A drone's 10 litre spray tank is filled by hand from a can and closed with a screw cap. The tank is HDPE, made by a process that cannot form a fine thread, so the neck is a separate piece. Heights are from the tank's outer skin.

- Tank: a flat round seat 100 mm in diameter, with an 88 mm hole through a 2.2 mm wall.
- Cap: M96 × 3 female thread, starting 5 mm below the face that presses the seal. Its skirt ends 23.5 mm below that face and must not touch the tank or neck when tight.
- Seal: a flat ring, 82 mm inside and 95.5 mm outside, squeezed to 1.7 mm on the neck's lip.
- Clear opening: at least 70 mm.
- Must never leak or work loose under slosh, hand tightening and crop chemicals.

300 are needed each year.

A joint that must never leak is best made by welding, and HDPE welds only to its own kind, so the neck is HDPE too. Being round, it can be spun on the tank until the faces melt together. A 100 mm flange covers the whole seat for that weld, and a short 87.5 mm spigot centres it in the hole. A spigot just as wide as the hole would have no clearance and could bind there before the faces meet, so this one leaves 0.25 mm all round to spin in.

I turn it from thick tube or bar. That gives a clean M96 × 3 thread without a mould, which suits 300 a year.

The neck stands 25 mm high. With the seal squeezed, the cap's rim ends 3.2 mm above the tank, so a flange 2.5 mm thick leaves 0.7 mm free. A relief groove above the flange lets the threading tool run out. The cap still engages over 14.7 mm, nearly five turns.

The bore is 82 mm, the same as the seal's, so there is no ledge to catch liquid. Above the tank the thinnest wall, in the relief, is 4.9 mm.

The part in build123d (millimetres):

```python
"""Filler neck."""

from build123d import *

TANK_WALL = 2.2
NECK_DECK = 349
FILLER_SEAT = NECK_DECK + 1
FILLER_TOP = 375
FILLER_D, FILLER_PITCH, FILLER_FLANGE, FILLER_HOLE, FILLER_BORE, FILLER_H = 96, 3, 100, 88, 82, FILLER_TOP - FILLER_SEAT
NECK_FLANGE_T = 2.5
SPIGOT_PLAY = 0.25  # all round, so that the neck spins freely in the hole while it is welded


def outline(points, plane=Plane.XY, grow=0, radius=0):
    with BuildSketch(plane) as sketch:
        Polygon(*points, align=None)
        if grow:
            offset(amount=grow, kind=Kind.INTERSECTION)
        if radius:
            fillet(sketch.vertices(), radius)
    return sketch.sketch


def about_z(points):
    """A half section given as (radius, z), to revolve about Z."""
    return outline(points, Plane.XZ)


def neck_profile(d, pitch, flange, hole, height):
    """From the lip down: thread, relief, flange, and the spigot that locates the neck. z = 0 on the tank's skin."""
    root, relief, spigot = d / 2 - 0.7 * pitch, NECK_FLANGE_T + 1.5 * pitch, hole / 2 - SPIGOT_PLAY
    return [(d / 2 - pitch / 2, height), (d / 2, height - pitch / 2), (d / 2, relief), (root, relief), (root, NECK_FLANGE_T), (flange / 2, NECK_FLANGE_T),
            (flange / 2, 0), (spigot, 0), (spigot, 0.5 - TANK_WALL), (spigot - 0.5, -TANK_WALL)]


FILLER_NECK = neck_profile(FILLER_D, FILLER_PITCH, FILLER_FLANGE, FILLER_HOLE, FILLER_H)

with BuildPart() as neck:
    revolve(about_z([*FILLER_NECK, (FILLER_BORE / 2, -TANK_WALL), (FILLER_BORE / 2, FILLER_H)]), Axis.Z)

result = neck.part
```
